At the end of each drone arm, an aluminium block carries the motor. It needs closing in against rain and dust; this is the cover for one side, y 0 and above. A second cover meets it at y 0.

All sizes run from the centre of the motor's foot, x outboard, z up. The motor's underside is at z 0. The block spans x ±40 and reaches y 42.5 down to z -8, y 30 lower down, and ends at z -82. It has M3 threads at x ±32, at y 42.5, z -4 and at y 30, z -78. The 50 mm arm tube enters from inboard and ends at x 40. It rises 3° outboard, and its axis passes z -46 at x 0. On some arms an 8 mm hose and a thin lead leave the tube's end, turn down and exit near x 57. On those arms a hanger, x ±17 and y up to 29.5, is also screwed under the block. Its thumb screw has a 20 mm head, centred on y 0 and z -93, from x -47 to x -54. The arms without a hose hold the motor tilted, so that x falls 7.5° outboard.

Quantity: 80,000 a year.

This is a shell with no structural load, so it is a 2.5 mm moulding in glass-filled nylon, parted where the two covers meet. The sloping band of the flank, z -15 to -34, is 2.2 mm thick. The main walls taper 1° so that it leaves the mould.

Inside, it rests on the block at y 42.5 and y 30, where four M3 screws hold it. The outer shape follows that step, which keeps it close to the block. Its top edge stops just under the motor's foot.

Outboard, a narrower nose runs to x 82. It gives the hose and lead room to turn down past the tube's end, and they leave through a 24 mm port at x 57, half of it in each cover. The inboard wall has half of a 51 mm hole for the tube. Under the block, a 44 mm wide opening clears the hanger, so one cover serves arms with and without a spray head. The flank has shallow recesses, 0.8 mm deep.

A bare port lets in dust and splashes: it stands fully open on arms without a hose, and the 8 mm hose fills only a ninth of it on the others. So a closed-cell foam plug, 26 mm across and 10 mm thick, is laid in the port, and the two covers squeeze it between them. It is bought ready cut, one for each pair of covers. For the hose and lead it is slit. On arms without them it has 4 mm cut off its outboard edge: the cover's floor falls outboard there, so water gathers at the port and needs this gap of 2 to 3 mm to drain. The slits of 1 to 1.5 mm between the block and the cover's floor, beside the hanger's opening, stay as drains too, so some fine dust will still get in.

The model, in CadQuery:

```python
"""Mount cover left."""

import cadquery as cq

TUBE_D = 50
WALL = 2.5  # mouldings
CANT = 3
MOUNT_H = 46
MOUNT_TOP_Y, MOUNT_KEEL_Y, MOUNT_KEEL = 42.5, 30, -82
COVER_SCREWS = [(x, y, z) for x in (-32, 32) for y, z in ((MOUNT_TOP_Y, -4), (MOUNT_KEEL_Y, -78))]
Z = cq.Vector(0, 0, 1)


def inset(points, by):
    """The clockwise polygon with each side moved inward."""
    corners = [cq.Vector(x, y, 0) for x, y, _ in points]
    moved = []
    for i, (_, _, r) in enumerate(points):
        a, b, c = corners[i - 1], corners[i], corners[(i + 1) % len(corners)]
        first, second = ((side.normalized()).cross(Z) for side in (b - a, c - b))
        corner = b + (first + second) * (by / (1 + first.dot(second)))
        moved.append((corner.x, corner.y, r))
    return moved


def outline(points):
    """A polygon sketch; a corner's third number is its own radius."""
    sketch = cq.Sketch().polygon([(x, y) for x, y, _ in points + points[:1]])
    for x, y, r in points:
        if r:
            sketch = sketch.reset().vertices(cq.selectors.NearestToPointSelector((x, y, 0))).fillet(r)
    return sketch.reset()


COVER_BODY = [(-47, 8, 0), (46, 8, 0), (46, -86, 0), (-47, -86, 4)]
COVER_NOSE = [(30, -13, 0), (50, -13, 3), (82, -24, 4), (82, -68, 4), (70, -86, 3), (30, -86, 0)]
HOSE_PORT_X = 57  # the covers squeeze a foam plug, 26 across, in this port


def cover_openings():
    """For the motor, the tube, the hose and the nozzle's hanger."""
    motor = (
        cq.Workplane("YZ")
        .polyline([(0, -0.1), (50, -0.6), (50, 20), (0, 20)])
        .close()
        .extrude(60, both=True)
    )
    tube = (
        cq.Workplane("ZY", origin=(-48.5, 0, 0))
        .circle((TUBE_D + 1) / 2)
        .extrude(-10)
        .rotate((0, 0, 0), (0, 1, 0), -CANT)
        .translate((0, 0, -MOUNT_H))
    )
    hose = cq.Workplane("XY", origin=(HOSE_PORT_X, 0, -86.2)).circle(12).extrude(4)
    hanger = (
        cq.Workplane("XY", origin=(0, 0, -86.2))
        .polyline([(-22, 0), (22, 0), (21, MOUNT_KEEL_Y), (-21, MOUNT_KEEL_Y)])
        .close()
        .extrude(MOUNT_KEEL + 86.2)
    )
    return [motor, tube, hose, hanger]


def body(wall):
    top, keel = MOUNT_TOP_Y + WALL - wall, MOUNT_KEEL_Y + WALL - wall
    profile = (
        cq.Workplane("YZ")
        .polyline([(0, 10), (top, 10), (top, -15), (keel + 3, -34), (keel, -72), (keel, -90), (0, -90)])
        .close()
        .extrude(60, both=True)
    )
    nose = cq.Workplane("XZ").placeSketch(outline(inset(COVER_NOSE, wall))).extrude(wall - 27, taper=1)
    return (
        cq.Workplane("XZ")
        .placeSketch(outline(inset(COVER_BODY, wall)))
        .extrude(-50, taper=1)
        .intersect(profile)
        .union(nose)
    )


outer, room, skin = body(0), body(WALL), body(0.8)

slots = cq.Sketch().rarray(18, 1, 3, 1).rect(6, 46).reset().vertices().fillet(1.5).reset()
grooves = cq.Workplane("XZ", origin=(0, 50, -43)).placeSketch(slots).extrude(20, taper=2)
dimples = (
    cq.Workplane("XZ", origin=(0, 50, -MOUNT_H))
    .pushPoints([(-32, 0), (32, 0)])
    .circle(4)
    .extrude(20, taper=2)
)

cover = outer.cut(room).cut(grooves.cut(skin)).cut(dimples.cut(skin))
for opening in cover_openings():
    cover = cover.cut(opening)
for x, y, z in COVER_SCREWS:
    cover = cover.cut(cq.Workplane("XZ", origin=(x, y - 1, z)).circle(3.4 / 2).extrude(-5))

result = cover
```
